- Keeps a bearing in the side cheek of a robot's hip or knee. Each cheek has two bearings, 43.5 mm apart, and the same ring should serve both.
- Bearing outer rings: 30 mm on one, 32 mm on the other. The ring may touch only these.
- A plastic washer, 27.6 mm across, turns inside it at the 30 mm bearing.
- The cheek has six M3 threads, 7 mm deep, round each bearing on a 40 mm circle. The first is 30° from the line between the bearings.
- The cheek's edge lies 24.5 mm from each bearing's centre.
- A link sweeps 5.7 mm above the cheek, so screw heads must stay below that.
- Side load 150 N; indoors; 320 a year.

The ring is flat, so it is cut by laser from 2 mm sheet, tumbled and anodised. With a 3 mm screw head it stands 5 mm high, 0.7 mm under the link.

A 28 mm bore clears the plastic washer by 0.2 mm all round. It still covers 1 mm of the smaller bearing's outer ring and 2 mm of the larger one's.

The outside is 47 mm, which leaves 1.8 mm of metal beyond the screw holes and stays 1 mm inside the cheek's edge. Two full rings of that size would overlap by 3.5 mm at 43.5 mm between centres. Each therefore has a flat 21.65 mm from its centre, and a 0.2 mm seam remains between the two. The nearest holes are 2.6 mm from that flat. Turned round by 180°, the same piece fits the other bearing.

The part in CadQuery (millimetres):

```python
"""Cheek ring."""

import cadquery as cq

CLEAR = {3: 3.4, 4: 4.5, 5: 5.5, 6: 6.6}
SHOULDER_D = 28
CHEEK_RING_D = 47
RING_PCD = 40
RING_T = 2
RING_SCREWS = 6
RING_SEAM = 0.2  # between the flats of a cheek's two rings
CRANK = 43.5  # from the hip or knee axis to the second bearing of its cheek


def ring(d):
    return (
        cq.Workplane("XY")
        .circle(d / 2)
        .circle(SHOULDER_D / 2)
        .polarArray(RING_PCD / 2, 30, 360, RING_SCREWS)
        .circle(CLEAR[3] / 2)
        .extrude(RING_T)
    )


beyond_seam = (
    cq.Workplane("YZ")
    .workplane(offset=(CRANK - RING_SEAM) / 2)
    .rect(CHEEK_RING_D, 3 * RING_T)
    .extrude(CHEEK_RING_D)
)

result = ring(CHEEK_RING_D).cut(beyond_seam)
```
